Design the slider that holds a centrifuge lid shut and lets go when a button pushes it 3 mm rearward. Measure from the spin axis and the bench. The lid's front edge comes down 67.9 mm ahead of the axis, about 1.5 mm thick, with an eye 7.4 mm wide from 30.5 to 36 mm up; shutting the lid must push the slider aside by itself. The button's socket, 5.2 x 3.2 mm and 2.9 mm deep, opens 71.5 mm ahead, 17.2 mm up, and passes on up to 80 N. The slider runs between plastic cheeks 5.6 mm apart, on a rail 14.3 mm up. A return spring, 4 mm inside and 12.5 mm long, presses with 4 to 6.4 N and ends on a wall 27.5 mm ahead. A fixed 2.5 mm pin crosses 48 mm ahead, 32.5 mm up. Drips fall on it from above. 20,000 a year.

It slides dry on plastic thousands of times, so it is moulded in acetal, 5 mm wide with 0.3 mm of play to each cheek.

The hook passes 1.8 mm beyond the inner face of the lid's edge, so the 3 mm stroke withdraws it with 1.2 mm to spare. Its top slopes at 62°: the lid needs at most 6.4 / tan 62° = 3.4 N, before friction, to wedge it back. The underside is flat, so pulling the lid cannot cam it open.

A rod inside the spring meets the wall after 3 mm and takes the thumb's push in line; at its 2.6 mm tip 80 N makes 15 MPa. The crossing pin runs through a slot in a 2 mm web and keeps the slider from lifting. A sloping apron, 11 mm wide, throws drips clear of the cheeks. Both sides are cored to a 2 mm web so that the mould fills evenly.

CAD program (OpenSCAD, mm):

```openscad
// Latch.

$fn = 96;

PLAY = 0.3;
CHANNEL_UNDER_Z = 23.2;
PEG_Z = 32.5;
EYE_Z = 30.5;
PIN_D = 2.5;
BUTTON_Z = 17.2;
LATCH_W = 5;
LATCH_TRAVEL = 3;
LATCH_Z = 14.4;
RAMP_ANGLE = 62;
NOSE_Y = -71.5;
HOOK_Y = -69.7;
STEM_Y = -59;
TAIL_Y = -40;
SEAT_Y = -27.5;
HOOK_TOP = 38.3;
TENON_H = 3;
TENON_L = 2.7;
SPRING_L = SEAT_Y - TAIL_Y;
PIVOT_Y = -48;
SIDES = [-1, 1];

top = CHANNEL_UNDER_Z - 0.2;
face = HOOK_Y + 4.7;
toe = EYE_Z + 1.3;
brow = HOOK_Y + (HOOK_TOP - toe) / tan(RAMP_ANGLE);

function xy(p) = [p[0], p[1]];
function unit(v) = v / norm(v);

// The arc that rounds corner p, from the side of before to that of after.
function arc(p, before, after) =
    let (
        a = unit(xy(before) - xy(p)),
        b = unit(xy(after) - xy(p)),
        angle = acos(a * b),
        centre = xy(p) + unit(a + b) * p[2] / sin(angle / 2),
        start = xy(p) + a * p[2] / tan(angle / 2) - centre,
        from = atan2(start[1], start[0]),
        sweep = (cross(a, b) < 0 ? 1 : -1) * (180 - angle),
        steps = max(2, ceil($fn * abs(sweep) / 360))
    )
    [for (i = [0:steps])
        centre + p[2] * [cos(from + sweep * i / steps), sin(from + sweep * i / steps)]];

// A face through corners [u, v]; a third number rounds that corner.
module outline(points) {
    n = len(points);
    polygon([
        for (i = [0:n - 1])
            each len(points[i]) == 3
                ? arc(points[i], points[(i + n - 1) % n], points[(i + 1) % n])
                : [points[i]]
    ]);
}

// An outline [y, z] extruded to both sides along x.
module across(width) {
    rotate([90, 0, 90])
        linear_extrude(height = width, center = true)
            children();
}

// Centres a return spring
module spigot(length = 3) {
    rotate_extrude()
        polygon([[0, -1], [1.8, -1], [1.8, length - 1.5], [1.3, length], [0, length]]);
}

module body() {
    across(LATCH_W)
        outline([
            [NOSE_Y, LATCH_Z], [TAIL_Y, LATCH_Z], [TAIL_Y, top], [STEM_Y, top, 0.2],
            [STEM_Y - 0.1, top + 11], [STEM_Y - 1.5, HOOK_TOP], [brow, HOOK_TOP, 1.5],
            [HOOK_Y, toe], [HOOK_Y, EYE_Z + 0.6], [HOOK_Y + 0.6, EYE_Z + 0.2],
            [face, EYE_Z + 0.2, 1], [face, top + 3], [HOOK_Y + 0.4, top],
            [NOSE_Y + 0.8, top], [NOSE_Y, top - 2]
        ]);
    translate([0, NOSE_Y, BUTTON_Z])
        cube([LATCH_W, 2 * TENON_L, TENON_H], center = true);
    // an apron turns drips away from the cheeks
    across(LATCH_W + 6)
        outline([
            [face - 3.8, top - 0.2], [face + 0.2, top + 2.2],
            [face + 0.2, top + 4.6], [face - 3.8, top + 2.4]
        ]);
}

module core() {
    across(LATCH_W)
        outline([
            [NOSE_Y + 2, LATCH_Z + 1.8, 1], [TAIL_Y - 2, LATCH_Z + 1.8, 1],
            [TAIL_Y - 2, top - 1.8, 1], [STEM_Y - 1.6, top - 1.8, 1],
            [STEM_Y - 3, HOOK_TOP - 2], [face + 0.6, HOOK_TOP - 2],
            [face - 2.4, EYE_Z + 2, 0.6], [face + 1.6, EYE_Z + 2, 1],
            [face + 1.6, top + 2.4, 1], [NOSE_Y + 2, top - 1.8, 1]
        ]);
}

module web() {
    across(2)
        difference() {
            outline([
                [STEM_Y - 1, top - 1], [PIVOT_Y + 5, top - 1],
                [PIVOT_Y + 5, PEG_Z + 4, 3], [STEM_Y - 1, PEG_Z + 4]
            ]);
            translate([PIVOT_Y - LATCH_TRAVEL / 2, PEG_Z])
                hull()
                    for (side = SIDES)
                        translate([side * (LATCH_TRAVEL / 2 + PLAY), 0])
                            circle(d = PIN_D + PLAY);
        }
}

module latch() {
    difference() {
        body();
        // cored from both sides
        for (side = SIDES)
            translate([side * (1 + LATCH_W / 2), 0, 0])
                core();
    }
    // the fixed pin passes through a slot in this web, and keeps the latch from lifting
    web();
    // the spring's rod, whose end stops the latch
    translate([0, TAIL_Y, BUTTON_Z])
        rotate([-90, 0, 0])
            spigot(SPRING_L - LATCH_TRAVEL);
}

latch();
```
